Inside a robot joint, a servo board Ø142 sits across the housing, above the motor. Design the piece that supports it and takes its heat to the housing. Datum: the joint's axis, on top of four M4 pillars.

- Pillars on a 132 circle, at 45° to the axes. Their tops are tapped: M4 studs or screws come down into them through the board and this piece.
- Housing: aluminium, bore Ø174.
- The board needs 3 mm free beneath for solder pins. Its power stage, 48 from the axis at 180°, sits on a 28 x 24 gap pad.
- A turning cable tube ends here in a thin bearing, 30 x 37 x 4, top at height 5.
- A cable saddle beside the tube: M3 at 24 each side, at 90° and 270°.
- Leads pass the rim at 120°, 180° and 270°, in to radius 74, and the harness at 0°, in to radius 70; each way at least 10 wide there.
- 600 a year.

The piece is a heat path first, so it is solid 6061-T6 and reaches the housing round most of its rim. At Ø173.85 it leaves under 0.1 mm in the bore, filled with thermal paste, and still slides in by hand. The same fit centres the cable tube's bearing.

It is turned from bar 8 mm thick. Two crossing lanes are milled 3 mm deep, which leaves four lands at the pillars for the board to lie on. The plate between them is 5 mm thick, with free space for pins above it. The gap pad fills those 3 mm under the power stage. At 3 W/m K it adds 0.003 / (3 x 0.000672) = 1.5 K per watt, more than a thicker plate could save.

The bearing sits in a Ø37.02 seat, 4 mm deep, on a 1 mm lip. Four notches, 18 mm wide, take the leads and harness, so every plug can be on the board's open side.

The part in FreeCAD (millimetres):

```python
"""Board carrier 40."""

import math
import FreeCAD as App
import Part
from FreeCAD import Vector

SLIP = 0.02  # play of a bearing's ring that slides, or is held by retaining compound
CARRIER_PLAY = 0.15  # of a board's carrier in its housing
LEAD = 0.5  # lead-in chamfer
CLEAR = {3: 3.4, 4: 4.5, 5: 5.5, 6: 6.6, 8: 9, 10: 11, 12: 13.5}
CARRIER_T = 5
LAND_H = 3
TUBE_BEARING_W = 4

# Joint of size 40. z runs from the seam into the housing.
bore = 173  # housing, inside
flange_t = 10  # output flange
tube_bearing = (30, 37)  # at the cable tube's far end: bore, outside
ring_length = 34  # reducer's output ring
spline_length = 17  # circular spline
front_t = 14  # front flange
case_flange_t = 6  # motor case: thickness of its flange
small_m = 4  # thread of pillars, brake and cap screws
pillar_pcd = 132
pillar = 100
saddle_r = 24  # screws of the saddle that the harness is tied to over the board
notch = (72, 18)  # for the leads, in the rims of board and carrier: radius of its bottom, width
rim = (26, 0, 68)  # the harness at the rim: x and y of its socket, radius of its notch's bottom

z_spline = flange_t + ring_length + spline_length
z_front = z_spline + front_t
z_pillar = z_front + case_flange_t
z_carrier = z_pillar + pillar
z_board = z_carrier + CARRIER_T + LAND_H
# Half the width of the two lanes between the carrier's four lands.
lane = round(pillar_pcd / 2 * math.cos(math.pi / 4) - small_m - 1)

MOTOR_WAY, BRAKE_WAY, ENCODER_WAY = 180, 270, 120  # where the leads come up past the board, in degrees


def turn(*points):
    """Revolves a half section of corners (diameter, z) about z."""
    corners = [Vector(d / 2, 0, z) for d, z in points]
    face = Part.Face(Part.makePolygon(corners + corners[:1]))
    return face.revolve(Vector(0, 0, 0), Vector(0, 0, 1), 360)


def block(xs, ys, zs):
    return Part.makeBox(xs[1] - xs[0], ys[1] - ys[0], zs[1] - zs[0], Vector(xs[0], ys[0], zs[0]))


def rods(spots, d, z0, z1):
    return [Part.makeCylinder(d / 2, z1 - z0, Vector(x, y, z0)) for x, y in spots]


def polar(pcd, n, start=None):
    """n spots on a bolt circle; by default they straddle the x axis."""
    angles = [math.radians((180 / n if start is None else start) + 360 * k / n) for k in range(n)]
    return [(pcd / 2 * math.cos(a), pcd / 2 * math.sin(a)) for a in angles]


def notches():
    """Angle and bottom radius of the ways for the leads and the harness."""
    return [(angle, notch[0]) for angle in (MOTOR_WAY, BRAKE_WAY, ENCODER_WAY)] + [(round(math.degrees(math.atan2(rim[1], notch[0]))), rim[2])]


def make_notches(z0, z1):
    ways = []
    r = notch[1] / 2
    for angle, bottom in notches():
        a = Vector(bottom + r, r, z0)
        b = Vector(bottom + r, -r, z0)
        end = Part.Arc(a, Vector(bottom, 0, z0), b).toShape()
        sides = Part.makePolygon([b, Vector(bottom + bore, -r, z0), Vector(bottom + bore, r, z0), a])
        way = Part.Face(Part.Wire([end] + sides.Edges)).extrude(Vector(0, 0, z1 - z0))
        way.rotate(Vector(0, 0, 0), Vector(0, 0, 1), angle)
        ways.append(way)
    return ways


def make_carrier_blank():
    outside, z0, z1 = tube_bearing[1], z_carrier, z_carrier + CARRIER_T
    d, seat, z_seat = bore + 1 - CARRIER_PLAY, outside + SLIP, z1 - TUBE_BEARING_W
    return turn((outside - 2, z0), (d - 2 * LEAD, z0), (d, z0 + LEAD), (d, z_board), (outside + 6, z_board), (outside + 6, z1),
                (seat + 2 * 0.3, z1), (seat, z1 - 0.3), (seat, z_seat), (outside - 2, z_seat))


def make_board_carrier():
    """Centres in the housing and holds the cable tube's bearing. The board lies on its four lands; the bridge's heat goes through it,
    and through paste on its rim, into the housing. z = 0 is the joint's seam; the pillars' tops, the brief's datum, are at z = 181."""
    z1 = z_carrier + CARRIER_T
    carrier = make_carrier_blank()
    carrier = carrier.cut(block((-bore, bore), (-lane, lane), (z1, z_board)))
    carrier = carrier.cut(block((-lane, lane), (-bore, bore), (z1, z_board)))
    carrier = carrier.cut(rods(polar(pillar_pcd, 4), CLEAR[small_m], z_carrier, z_board))
    carrier = carrier.cut(rods(polar(2 * saddle_r, 2, 90), 3, z_carrier, z1))
    carrier = carrier.cut(make_notches(z_carrier, z_board))
    return carrier.removeSplitter()


result = make_board_carrier()
Part.show(result)
```
